Bends upstream make the water swirl, and a swirling jet breaks up early. An insert in a fire nozzle's barrel has to calm it, and also anchors a plug in the mouth.
- Datum: the barrel's front end. Depths run inward.
- The barrel's bore is 30.3 down to 34 deep, then 28.
- The nozzle screws in to 18 deep; its end has a 25 bore and presses on the insert.
- An M4 screw on the axis ties the plug to the insert, with a nut on the upstream side. The plug's stem is 8.6 across and pulls forward with 190 N.
- 5 L/s must pass with little loss; the mouth's opening is 175 mm².
- A fitter must not be able to assemble it back to front unnoticed.
- 2,500 a year; water, often dry for weeks.

Four passages between thin vanes are awkward to machine and easy to mould, so this is acetal, which hardly swells in water. Both passages and outside draw straight, with 0.7° of draft.

A ring 30.1 across and 16 long fills the space between the barrel's step and the nozzle's end. A step 27.8 across and 6 long goes on into the 28 bore. Turned round, the ring can't enter that bore, the insert stands out, and the nozzle doesn't go home.

The vanes run the full 22 length and are 1.4 to 1.9 thick. The passages total about 350 mm² at their tighter end, twice the mouth's opening, so the water speeds up mainly at the mouth.

The hub is 9 across at the upstream end, with a 4.2 hole for the screw. The plug's 190 N reaches the ring through the four vanes: 4 x 1.4 x 22 = 123 mm², so 1.5 MPa in shear.

The model, in build123d:

```python
"""Straightener."""

from functools import cache
from math import radians, tan
from build123d import *

BARREL_BORE = 28
STEM_D = 9
VANE_L = 22
VANE_STEP = 6
G1_CORE = 30.3
WATER_D = 25
UP = (Align.CENTER, Align.CENTER, Align.MIN)


def slope(angle):
    return tan(radians(angle))


VANE_RING_D, VANE_STEP_D, VANE_T, VANE_DRAFT, TIE_HOLE = G1_CORE - 0.2, BARREL_BORE - 0.2, 1.6, 0.7, 4.2


def straightener_ways():
    """The four passages between the vanes."""
    with BuildPart() as body:
        with BuildSketch():
            Circle(WATER_D / 2 - VANE_L * slope(VANE_DRAFT))
            Circle(STEM_D / 2, mode=Mode.SUBTRACT)
            for turn in (0, 90):
                Rectangle(VANE_RING_D, VANE_T + 0.3, rotation=turn, mode=Mode.SUBTRACT)
        extrude(amount=VANE_L, taper=-VANE_DRAFT)
    return body.part


@cache
def make_straightener():
    """z = 0 is its upstream end, 40 deep in the barrel, and z runs toward the mouth. Its step enters the barrel's bore. Put in the wrong way round, it stands out and the nozzle doesn't go home."""
    with BuildPart() as piece:
        Cone(VANE_STEP_D / 2 - VANE_STEP * slope(VANE_DRAFT), VANE_STEP_D / 2, VANE_STEP, align=UP)
        with Locations((0, 0, VANE_STEP)):
            Cone(VANE_RING_D / 2 - (VANE_L - VANE_STEP) * slope(VANE_DRAFT), VANE_RING_D / 2, VANE_L - VANE_STEP, align=UP)
        add(straightener_ways(), mode=Mode.SUBTRACT)
        Cone(TIE_HOLE / 2, TIE_HOLE / 2 + VANE_L * slope(VANE_DRAFT), VANE_L, align=UP, mode=Mode.SUBTRACT)
    return piece.part


result = make_straightener()
```
